Two pipes side by side carry wash water from a drone's front legs to its nozzles and form the arms of the tilting boom. Measured forward from a pipe's rear end, where a compression union for 12 mm tube grips it, a pivot block sits at 44 mm, a crosspiece at 168 and a second one at 637, all with 12.1 mm bores and all slid on from the rear; beyond about 720 mm the pipe must point 42 degrees down and end in a brazed nozzle socket that takes 10 mm of it. Each carries 8 L/min, must hold 190 bar, and feels 18 N of jet recoil; cleaning agents may be in the water, and 600 are needed a year.

Pressure, brazing and a cutting-ring union all point to seamless stainless tube, so I take 304, 12 x 1.5, passivated. At 190 bar the stress at the 9 mm bore is 19 x (36 + 20.25)/(36 - 20.25) = 68 MPa. Water moves at only 2.1 m/s inside.

The recoil's line passes through the bend, 550 mm beyond the first crosspiece, and its cross part is 12 N. That is 6.6 N·m on 116 mm³, or 57 MPa, so the pipe is also strong enough to be the boom's arm. With the pivot 124 mm behind that crosspiece, the bend gives by 12 x 550² x (550 + 124)/(3 x 193,000 x 696) = 6 mm, which matters little to a washing jet.

Pieces slide on from the rear, so everything up to the tip stays straight. The only bend comes at 718, 42 degrees on a radius of 24, twice the diameter. After it about 25 mm of straight tube remains, enough for the socket's 10 mm and for the bender's grip. There are no holes or threads; the socket carries the thread, where the wall is thicker.

The part in CadQuery (millimetres):

```python
"""Lance. Its rear end lies at x = -482; forward is -x, and z is up."""

import math
import cadquery as cq


def sin(degrees):
    return math.sin(math.radians(degrees))


def cos(degrees):
    return math.cos(math.radians(degrees))


LANCE_D = 12
LANCE_WALL = 1.5
LANCE_R = 24
LANCE_X, LANCE_TIP, LANCE_TIP_L = (-482, -1200), 42, 34  # its end and its bend; the tip's angle and length

BEND_L = LANCE_R * math.tan(math.radians(LANCE_TIP / 2))  # from the corner to either end of the bend

LANCE_PATH = (
    cq.Workplane("XZ")
    .moveTo(LANCE_X[0], 0)
    .lineTo(LANCE_X[1] + BEND_L, 0)
    .tangentArcPoint(
        (LANCE_X[1] - BEND_L * cos(LANCE_TIP), -BEND_L * sin(LANCE_TIP)), relative=False
    )
    .lineTo(LANCE_X[1] - LANCE_TIP_L * cos(LANCE_TIP), -LANCE_TIP_L * sin(LANCE_TIP))
    .wire()
)


def make_lance():
    return (
        cq.Workplane("YZ", origin=(LANCE_X[0], 0, 0))
        .circle(LANCE_D / 2)
        .circle(LANCE_D / 2 - LANCE_WALL)
        .sweep(LANCE_PATH)
    )


result = make_lance()
```
